Design the shaft that takes drive from a differential to a sprung, steered hub on a small truck. Four each, 20,000 a year.

It works between two steel sockets whose joint centres are 72.2 mm apart; this varies by about half a millimetre as the suspension moves. Both sockets are 6.2 mm in bore, with two opposite slots 2.2 mm wide. They are 10 mm across outside at the differential and 11.2 mm at the hub. The hub's socket has to allow the larger bend: its bore ends 2.0 mm from the joint centre toward the shaft, then flares to 8.6 mm at 3.2 mm. A soft rubber O-ring in its floor, 2 mm in bore and 2 mm thick, begins 2.5 mm beyond the centre.

At full lock and full bump the hub's joint bends to 31°. Peak torque is 0.72 N m at 2,200 rpm, in the open, with snow and grit.

The joint must bend to 31°, slide a little and carry 0.72 N m, so each end is a 6 mm ball with a cross hole. The hole is reamed to 1.98 mm for a pressed 2 mm hardened pin, whose ends run in the slots.

The shank is 4 mm. At 31° that size would touch the edge of the hub's socket, so it narrows to a 3 mm neck beside each ball and regains 4 mm at 9 mm from the ball's centre. The neck is the weakest section: 16 x 720 / (π x 3³) = 136 MPa in torsion, which is why I take 42CrMo4. The balls' tips are cut flat 2.6 mm from their centres. At rest the hub's ball sits in the rounded mouth of the rubber ring and is just clear of it, by √(2² + 3.5²) - 3 - 1 = 0.03 mm.

Turning the whole shaft from 6 mm bar would waste over half of it. Instead both ends of a wire are upset, and only the balls and necks are turned. A black finish gives some protection from rust.

The model, in build123d:

```python
"""Dogbone."""

from math import cos, dist, radians, sin, sqrt, tan
from build123d import *

DRIVE_Z = 55
HUB_Z = 52
KINGPIN_Y = 100
DIFF_BEARING = (10, 15, 4)
DIFF_SEAT = 11.2
CUP_BALL = 12.5
OUTPUT_Y = DIFF_SEAT + DIFF_BEARING[2] + 0.2
BONE_BALL, BONE_D, BONE_NECK, DRIVE_PIN = 6, 4, 3, (2, 10)  # the joints bend to 33 degrees; full lock at full bump asks 31
BONE_LENGTH = dist((OUTPUT_Y + CUP_BALL, DRIVE_Z), (KINGPIN_Y, HUB_Z))
CUT = Mode.SUBTRACT


def polar(r, angle, centre=(0, 0)):
    return centre[0] + r * cos(radians(angle)), centre[1] + r * sin(radians(angle))


def both_sides(half, about="y"):
    """An outline from one half of it, mirrored about the y (or x) axis; a third number is a corner's radius."""
    sx, sy = (-1, 1) if about == "y" else (1, -1)
    return [*half, *[(sx * p[0], sy * p[1], *p[2:]) for p in half[::-1] if (sx * p[0], sy * p[1]) != tuple(p[:2])]]


def outline(points, r=0, plane=Plane.XY):
    with BuildSketch(plane) as sketch:
        Polygon(*[p[:2] for p in points], align=None)
        for p in points:
            if radius := p[2] if len(p) > 2 else r:
                fillet(sketch.vertices().sort_by_distance((*p[:2], 0))[0], radius)
    return sketch.sketch


def spin(profile, mode=Mode.ADD, at=Location()):
    """Revolves (radius, height) points about the z axis of at."""
    plane = Plane(at)
    revolve(outline(profile, plane=Plane(plane.origin, plane.x_dir, -plane.y_dir)), Axis(plane.origin, plane.z_dir), mode=mode)


def rod(start, end, d, mode=Mode.ADD):
    way = Vector(end) - Vector(start)
    add(Solid.make_cylinder(d / 2, way.length, Plane(start, z_dir=way)), mode=mode)


def block(x0, x1, y0, y1, z0, z1, mode=Mode.ADD):
    add(Solid.make_box(abs(x1 - x0), abs(y1 - y0), abs(z1 - z0), Plane((min(x0, x1), min(y0, y1), min(z0, z1)))), mode=mode)


BALL_TIP, BALL_BLEND, NECK_END, TAPER_END = 2.6, 35, 6, 9


def ball_profile(neck):
    """From the tip of a ball to its neck, as (radius, distance back from the ball's centre)."""
    r, (x, z) = BONE_BALL / 2, polar(BONE_BALL / 2, BALL_BLEND)
    return [(sqrt(r ** 2 - BALL_TIP ** 2), -BALL_TIP), (x, z), (neck / 2, z + (x - neck / 2) / tan(radians(BALL_BLEND)))]


length = BONE_LENGTH
d = BONE_D
neck = BONE_NECK

half, r = length / 2, BONE_BALL / 2
with BuildPart() as shaft:
    with Locations((0, 0, half), (0, 0, -half)):
        Sphere(r)
    shank = [(0, 0), *ball_profile(neck)[1:], (neck / 2, NECK_END), (d / 2, TAPER_END)]
    spin(both_sides([(x, half - z) for x, z in shank], "x"))
    block(-d, d, -d, d, -half - BALL_TIP, half + BALL_TIP, Mode.INTERSECT)
    for z in (half, -half):
        rod((0, -d, z), (0, d, z), DRIVE_PIN[0] - 0.02, CUT)

result = shaft.part
```
